Design the part that closes the rear of a servo motor and carries its rear bearing, brake, resolver and cable entry, 3,000 a year. Along the shaft from the frame's rear face, it enters a 120 H7 bore by 6 mm and takes four M6 screws at x = -37, y = 59 mm and every 90°; a floating 40 x 12 mm bearing lies at 5 to 17 mm with a 1.9 mm wave washer behind it, a 99 mm brake with a 48 mm recess, 11 mm deep, seats at 14 mm on three M4 screws (at 60° from +x and every 120°) and a 4 mm dowel (at 120°) on an 88 mm circle, and a resolver with a 56 x 2.4 mm flange seats at 23 mm under three M4 clamps (at 60° and every 120°) on a 67 mm circle. The harness enters from the front at x = -81 mm through at least 40 x 20 mm, inside an 84 x 33 mm gasket at 9 mm; leads with plugs of up to 14 x 11 mm pass from stator and brake to the resolver side at +x, a screwed cover closes the back, and the bearing brings up to 950 N, the brake 8 N m. At 25.4 mm, M4 screws also hold two plug brackets, at x = -1 and -11 mm, y = ±40 mm, the protective earth terminal and the harness clip.

Thick lugs beside thin walls suit gravity die casting, so this is A356 poured in a steel die, with 1 mm of stock on machined faces. Spigot, bearing bore and brake seat are cut in one set-up, which keeps them on one axis.

A 5 mm web from 14 to 19 mm carries the brake. The bearing's hub stands forward from it into the brake's recess, so both share 10 mm of length. A groove in the bore takes an O-ring that keeps the floating outer ring from turning. A 28 mm hole behind the bearing leaves the inner ring open to a press anvil.

The box reaches 98 mm from the axis. Its sealing face is milled at 9 mm, and its window is about 45 x 23 mm there. A sector-shaped passage at +x lets leads through with their plugs on. Behind the web, bosses rise to one milled level for resolver clamps, plugs, earth and harness clip, and the back face at 39 mm takes six M4 cover screws.

The part in build123d (millimetres):

```python
"""Rear housing.

z = 0 is the frame's rear face, and z runs toward the cover. The stations of rear bearing and resolver
are counted from the motor's mounting face, which lies FRAME_END = 120 before it.
"""

import functools
import math
from build123d import *

HALF = 65  # half the square of flange and frame
FLAT = 42  # half the width of each flat side
WAIST_R = 64.5  # the round between the flats
EDGE_R = 4
SCREW_AT = (-37, 59)  # housing screws, one on each side, turning like a pinwheel
COVER_SCREW_AT = (35, 58)
BOX_SCREW_AT = (-86, 29)  # two more hold the cover down at the outer corners of the box
GROOVE_WALL = 28  # the grooves that give a key room behind these screws
GROOVE_FLOOR = 53.5
DRAFT = 1
CORE_DRAFT = 2.5
ROOM_DRAFT = 2
STOCK = 1  # on gravity-cast faces that are machined
LEAD_IN = 0.5
CLEAR = {4: 4.5, 6: 6.6, 8: 9}  # clearance holes
TAP_DRILL = {4: 3.3, 6: 5, 8: 6.8}
FLANGE_T = 16
SCREW_BOSS_D = 10
SPIGOT_L = 6
MILLED_PLAY = 0.12
SPIGOT_WALL = 3.5
SPIGOT_GROOVE = (2, 1.15)  # wide, deep
REAR_SPIGOT_D = 120
REAR_SPIGOT_PLAY = 0.04  # the shrunk-in stator closes the frame's rear bore a little
FRAME_L = 104
FRAME_END = FLANGE_T + FRAME_L
HOUSING_L = 39
LUG_T = 9
BOX_LUG_T = 12.5  # under the screw beside the box
BOX_OUT = 98
BOX_KNEE = 76
BOX_END = 32  # half the width of its outer side
BOX_EDGE_R = 3.5
BOX_GROOVE_OUT = 65.5
WALL = 4
ROOM_R = 58
ROOM_CORNER_R = 3
WINDOW = (23.5, 46)
WINDOW_AT = -81
BOX_FLOOR = 15
WEB_FRONT = 14  # the wall that carries brake and rear bearing
WEB_BACK = 19
REAR_HUB_D = 48
REAR_HUB_AT = 4
REAR_WEB_D = 28
PASSAGE = (34, 54.5, 20)  # for the plugs and leads of stator and brake: radii and half angle
DECK = 25.4  # top of the bosses round the resolver
DECK_RELIEF = (73, 0.3)  # across, deep; it leaves the resolver's flange proud under the clamps
DECK_RING_D = 65
COVER_TAP = (10, 12.5)
COVER_BOSS_D = 13
BOSS_CORE = (7.5, 18)
BOX_BOSS_D = 9
EARTH_AT = (38.5, 28)
CLIP_AT = (-47, -13)  # the screw of the clip that grips the robot's harness
BRAKE_D = 99
BRAKE_PCD = 88
DOWEL = (4, 10)  # ISO 8734; it clocks the yoke on the housing
DOWEL_ANGLE = 120
DOWEL_PLAY = 0.2  # in the housing
REAR_BEARING = (17, 40, 12)  # 6203
REAR_BEARING_AT = 125
REAR_BEARING_END = REAR_BEARING_AT + REAR_BEARING[2]
WAVE_WASHER = (33.2, 39.6, 0.5, 1.9)  # inside, outside, sheet, working height; 3.2 when free
RESOLVER_AT = 143
RESOLVER_FLANGE = (56, 2.4)
CLAMP_PCD = 67
BRACKET_HOLES = (-8, -18)  # from the upright of the plug bracket
BRACKET_X = 7  # leaves 36 before each plug for its mate
BRACKET_Y = 40
BASE = (Align.CENTER, Align.CENTER, Align.MIN)
TOP = (Align.CENTER, Align.CENTER, Align.MAX)


def tan(degrees):
    return math.tan(math.radians(degrees))


def polar(r, degrees):
    return r * math.cos(math.radians(degrees)), r * math.sin(math.radians(degrees))


def circle_of(d, count, start=0):
    return [polar(d / 2, start + 360 * k / count) for k in range(count)]


def pinwheel(x, y):
    return [(x, y), (-y, x), (-x, -y), (y, -x)]


HOUSING_SCREWS = pinwheel(*SCREW_AT)
LUG_SCREWS = pinwheel(*COVER_SCREW_AT)
CORNER_SCREWS = [(BOX_SCREW_AT[0], side * BOX_SCREW_AT[1]) for side in (1, -1)]
COVER_SCREWS = LUG_SCREWS + CORNER_SCREWS
DOWEL_AT = polar(BRAKE_PCD / 2, DOWEL_ANGLE)
YOKE_SCREWS = circle_of(BRAKE_PCD, 3, 60)
CLAMP_ANGLES = (60, 180, 300)
CLAMP_SCREWS = [polar(CLAMP_PCD / 2, a) for a in CLAMP_ANGLES]
BRACKET_SCREWS = [(BRACKET_X + x, side * BRACKET_Y) for side in (1, -1) for x in BRACKET_HOLES]
DECK_SCREWS = [*CLAMP_SCREWS, *BRACKET_SCREWS, EARTH_AT, CLIP_AT]
SEAM_INSET = (HOUSING_L - LUG_T) * tan(DRAFT)


def half_section(points):
    """A half section (radius, z) to revolve about z."""
    with BuildSketch(Plane.XZ) as half:
        with BuildLine():
            Polyline(*points, close=True)
        make_face()
    return half.sketch


def drafted(outline, start, end, angle):
    """A prism of that outline at z = start, which narrows by the draft angle toward z = end."""
    way = math.copysign(1, end - start)
    with BuildPart() as prism:
        extrude(Pos(0, 0, start) * outline, amount=abs(end - start), dir=(0, 0, way))
        draft(prism.faces() - prism.faces().filter_by(Plane.XY), Plane((0, 0, start), z_dir=(0, 0, way)), angle)
    return prism.part


def tapped_hole(d, thread, depth):
    """A blind tapped hole that goes down from z = 0."""
    core = TAP_DRILL[d] / 2
    with BuildPart() as hole:
        revolve(half_section([(0, 0), (d / 2, 0), (d / 2, -thread), (core, -thread), (core, -depth), (0, -depth - core * tan(20))]), Axis.Z)
    return hole.part


def body_outline():
    with BuildSketch() as outline:
        Rectangle(2 * HALF, 2 * FLAT)
        Rectangle(2 * FLAT, 2 * HALF)
        Circle(WAIST_R)
        fillet(outline.vertices(), EDGE_R)
    return outline.sketch


def box_corners(root, inset=0):
    """The side box, from x = -root outward."""
    slope = math.degrees(math.atan2(FLAT - BOX_END, BOX_OUT - BOX_KNEE))
    upper = [(-root, FLAT - inset), (-BOX_KNEE + inset * tan(slope / 2), FLAT - inset), (-BOX_OUT + inset, BOX_END - inset * tan(45 - slope / 2))]
    return upper + [(x, -y) for x, y in reversed(upper)]


def rear_outline(inset=0, cover_grooves=False):
    """Housing and cover behind the lugs: the body, the box, and a groove behind each screw."""
    wide = BOX_GROOVE_OUT - GROOVE_FLOOR
    with BuildSketch() as outline:
        Circle(WAIST_R - inset)
        with PolarLocations(0, 4):
            with Locations((inset - GROOVE_WALL, 0)):
                Rectangle(GROOVE_WALL + (GROOVE_WALL if cover_grooves else FLAT) - 2 * inset, HALF - inset, align=Align.MIN)
        Polygon(*box_corners(HALF - WALL, inset), align=None)
        for side in (-1, 1) if cover_grooves else (-1,):
            with PolarLocations(0, 4):
                with Locations((side * (GROOVE_WALL + HALF) / 2, GROOVE_FLOOR + wide / 2)):
                    Rectangle(HALF - GROOVE_WALL + 2 * inset, wide + 2 * inset, mode=Mode.SUBTRACT)
        fillet(outline.vertices(), BOX_EDGE_R)
    return outline.sketch


def room_outline(round_bosses=False):
    """The room for resolver and plugs, with its neck into the box, at the cover's joint."""
    inset = WALL + SEAM_INSET
    with BuildSketch() as outline:
        Circle(ROOM_R - SEAM_INSET)
        Rectangle(2 * (GROOVE_WALL - inset), 2 * (HALF - inset))
        Rectangle(2 * (HALF - inset), 2 * (GROOVE_WALL - inset))
        Rectangle(BOX_KNEE, 2 * (GROOVE_WALL - inset), align=(Align.MAX, Align.CENTER))
        Polygon(*box_corners(BOX_GROOVE_OUT + inset, inset - SEAM_INSET), align=None)
        if round_bosses:  # in the housing it reaches round the bosses of the cover's screws
            across, out = (size - COVER_BOSS_D / 2 for size in COVER_SCREW_AT)
            with PolarLocations(0, 4):
                Rectangle(across, HALF - inset, align=Align.MIN)
                Rectangle(FLAT - inset, out, align=Align.MIN)
            Rectangle(BOX_KNEE, across, align=(Align.MAX, Align.MIN))
            with Locations((-out - COVER_BOSS_D, 0)):
                Rectangle(BOX_KNEE - 1 - out - COVER_BOSS_D, FLAT - WALL, align=(Align.MAX, Align.MIN))
        boss = (BOX_BOSS_D if round_bosses else COVER_BOSS_D) / 2
        with Locations(*[(x + boss - FLAT / 2, y + math.copysign(FLAT / 2 - boss, y)) for x, y in CORNER_SCREWS]):
            Rectangle(FLAT, FLAT, mode=Mode.SUBTRACT)
        fillet(outline.vertices(), ROOM_CORNER_R)
    return outline.sketch


def spigot_profile(d, play, face, way):
    """A spigot with its O-ring groove, from its end to the joint face; way: +1 if it points toward +z."""
    r, (wide, deep) = (d - play) / 2, SPIGOT_GROOVE
    near, far = (SPIGOT_L - wide) / 2, (SPIGOT_L + wide) / 2
    points = [(r - LEAD_IN, SPIGOT_L), (r, SPIGOT_L - LEAD_IN), (r, far), (d / 2 - deep, far), (d / 2 - deep, near), (r, near), (r, 0)]
    return [(x, face + way * z) for x, z in points]


BEARING_FLOOR = REAR_BEARING_END + WAVE_WASHER[3] - FRAME_END
RESOLVER_SEAT = RESOLVER_AT - FRAME_END
CREEP_RING_AT = REAR_BEARING_AT + REAR_BEARING[2] / 2
CREEP_GROOVE = (REAR_BEARING[1] / 2 + SPIGOT_GROOVE[1], CREEP_RING_AT - SPIGOT_GROOVE[0] / 2 - FRAME_END)  # radius, from
HOUSING_SPIGOT = spigot_profile(REAR_SPIGOT_D, REAR_SPIGOT_PLAY, 0, -1)
HOUSING_BRAKE_SEAT = [  # from the bearing's floor outward: its bore, the pilot of the yoke, the yoke's seat
    (REAR_BEARING[1] / 2, BEARING_FLOOR), (REAR_BEARING[1] / 2, REAR_HUB_AT + LEAD_IN), (REAR_BEARING[1] / 2 + LEAD_IN, REAR_HUB_AT),
    ((REAR_HUB_D - MILLED_PLAY) / 2 - LEAD_IN, REAR_HUB_AT), ((REAR_HUB_D - MILLED_PLAY) / 2, REAR_HUB_AT + LEAD_IN),
    ((REAR_HUB_D - MILLED_PLAY) / 2, WEB_FRONT), (BRAKE_D / 2 + 1, WEB_FRONT),
]


def passage_outline(larger=0):
    inner, outer, half = PASSAGE
    with BuildSketch() as passage:
        Circle(outer)
        Circle(inner, mode=Mode.SUBTRACT)
        Polygon((0, 0), polar(2 * outer, -half), polar(2 * outer, half), align=None, mode=Mode.INTERSECT)
        fillet(passage.vertices(), ROOM_CORNER_R)
        if larger:
            offset(amount=larger)
    return passage.sketch


@functools.cache
def housing_casting():
    lean, back, deck = tan(CORE_DRAFT), HOUSING_L + STOCK, DECK + STOCK
    spigot, inside = REAR_SPIGOT_D / 2 + STOCK, REAR_SPIGOT_D / 2 - SPIGOT_WALL
    hub, bearing, seat = REAR_HUB_D / 2 + STOCK, REAR_BEARING[1] / 2 - STOCK, RESOLVER_FLANGE[0] / 2 - STOCK
    with BuildPart() as casting:
        add(drafted(body_outline(), LUG_T, -STOCK, DRAFT))
        add(drafted(rear_outline(), LUG_T, back, DRAFT))
        # the higher lug beside the box
        with BuildSketch(Plane.XY.offset(LUG_T)):
            with Locations((-BOX_KNEE + WALL, -FLAT)):
                Rectangle(BOX_KNEE - WALL - FLAT, FLAT - GROOVE_WALL + WALL, align=Align.MIN)
        extrude(amount=BOX_LUG_T - LUG_T, taper=DRAFT)
        # stock on the gasket's face
        with BuildSketch(Plane.XY.offset(LUG_T)):
            Polygon(*box_corners(HALF + 1, 1), align=None)
        extrude(amount=-STOCK, taper=CORE_DRAFT)
        revolve(half_section([(0, -SPIGOT_L), (spigot, -SPIGOT_L), (spigot + 0.2, 0), (0, 0)]), Axis.Z)
        # the room for resolver and plugs, deeper in the box
        with BuildPart(mode=Mode.SUBTRACT):
            add(drafted(room_outline(round_bosses=True), back, BOX_FLOOR, ROOM_DRAFT))
            with Locations((0, 0, BOX_FLOOR)):
                Cone(ROOM_R + 0.5, ROOM_R + 0.2, WEB_BACK - BOX_FLOOR, align=BASE, mode=Mode.SUBTRACT)
            with Locations((-GROOVE_FLOOR, 0, BOX_FLOOR)):
                Box(2 * HALF, 2 * HALF, WEB_BACK - BOX_FLOOR, align=(Align.MIN, Align.CENTER, Align.MIN), mode=Mode.SUBTRACT)
        # ring and bosses that carry them
        with BuildSketch(Plane.XY.offset(WEB_BACK)) as bosses:
            Circle(DECK_RING_D / 2)
            with Locations(*[polar(CLAMP_PCD / 2 + 1, angle) for angle in CLAMP_ANGLES], EARTH_AT, CLIP_AT):
                Circle(SCREW_BOSS_D / 2)
            with Locations(*[(BRACKET_X + sum(BRACKET_HOLES) / 2, side * BRACKET_Y) for side in (1, -1)]):
                SlotCenterToCenter(BRACKET_HOLES[0] - BRACKET_HOLES[1], SCREW_BOSS_D)
        extrude(amount=deck - WEB_BACK, taper=CORE_DRAFT)
        # the brake's room, the bearing's hub and the resolver's seat
        revolve(half_section([
            (0, -SPIGOT_L), (inside, -SPIGOT_L), (inside - 0.6, WEB_FRONT - STOCK - 1.5), (inside - 2.1, WEB_FRONT - STOCK), (hub + 10 * lean, WEB_FRONT - STOCK),
            (hub, REAR_HUB_AT - STOCK), (bearing, REAR_HUB_AT - STOCK), (bearing - 0.5, BEARING_FLOOR - STOCK), (REAR_WEB_D / 2, BEARING_FLOOR - STOCK),
            (REAR_WEB_D / 2 + 0.3, RESOLVER_SEAT + STOCK), (seat - 0.2, RESOLVER_SEAT + STOCK), (seat, deck), (0, deck),
        ]), Axis.Z, mode=Mode.SUBTRACT)
        add(drafted(passage_outline(), WEB_BACK, WEB_FRONT - 3, CORE_DRAFT), mode=Mode.SUBTRACT)
        # cores under the bosses of the cover's screws
        with BuildSketch(Plane.XY.offset(-STOCK)):
            with Locations(*LUG_SCREWS):
                Circle(BOSS_CORE[0] / 2)
        extrude(amount=BOSS_CORE[1], taper=CORE_DRAFT, mode=Mode.SUBTRACT)
        # the cable window
        with BuildSketch(Plane.XY.offset(BOX_FLOOR)):
            with Locations((WINDOW_AT, 0)):
                RectangleRounded(*WINDOW, 1.5)
        extrude(amount=LUG_T - STOCK - BOX_FLOOR, taper=CORE_DRAFT, mode=Mode.SUBTRACT)
    return casting.part


far = 2 * HALF
with BuildPart() as housing:
    add(housing_casting())
    revolve(half_section([*HOUSING_SPIGOT, (far, 0), (far, -SPIGOT_L)]), Axis.Z, mode=Mode.SUBTRACT)
    revolve(half_section([(0, BEARING_FLOOR), *HOUSING_BRAKE_SEAT, (BRAKE_D / 2 + 1, 0), (0, 0)]), Axis.Z, mode=Mode.SUBTRACT)
    with Locations((0, 0, CREEP_GROOVE[1])):
        Cylinder(CREEP_GROOVE[0], SPIGOT_GROOVE[0], align=BASE, mode=Mode.SUBTRACT)
    with Locations((*DOWEL_AT, WEB_FRONT)):
        Cylinder((DOWEL[0] + DOWEL_PLAY) / 2, WEB_BACK - WEB_FRONT, align=BASE, mode=Mode.SUBTRACT)
    with Locations((-HALF, 0, LUG_T)):
        Box(HALF, 2 * HALF, 2 * STOCK, align=(Align.MAX, Align.CENTER, Align.MAX), mode=Mode.SUBTRACT)
    with Locations((0, 0, HOUSING_L)):
        Box(2 * far, 2 * far, 2 * STOCK, align=BASE, mode=Mode.SUBTRACT)
    with Locations((0, 0, DECK)):
        Cylinder(ROOM_R - WALL, 2 * STOCK, align=BASE, mode=Mode.SUBTRACT)
        Cylinder(DECK_RELIEF[0] / 2, DECK_RELIEF[1], align=TOP, mode=Mode.SUBTRACT)
    with Locations((0, 0, RESOLVER_SEAT)):
        Cylinder(RESOLVER_FLANGE[0] / 2, DECK - RESOLVER_SEAT, align=BASE, mode=Mode.SUBTRACT)
    with Locations(*HOUSING_SCREWS):
        Cylinder(CLEAR[6] / 2, BOX_LUG_T, align=BASE, mode=Mode.SUBTRACT)
    with Locations(*[(x, y, WEB_FRONT) for x, y in YOKE_SCREWS]):
        Cylinder(CLEAR[4] / 2, WEB_BACK - WEB_FRONT, align=BASE, mode=Mode.SUBTRACT)
    with Locations(*[(x, y, WEB_FRONT - STOCK) for x, y in DECK_SCREWS]):
        Cylinder(2, DECK - WEB_FRONT + STOCK, align=BASE, mode=Mode.SUBTRACT)  # M4
    with Locations(*[(x, y, HOUSING_L) for x, y in COVER_SCREWS]):
        add(tapped_hole(4, *COVER_TAP), mode=Mode.SUBTRACT)

result = housing.part
```
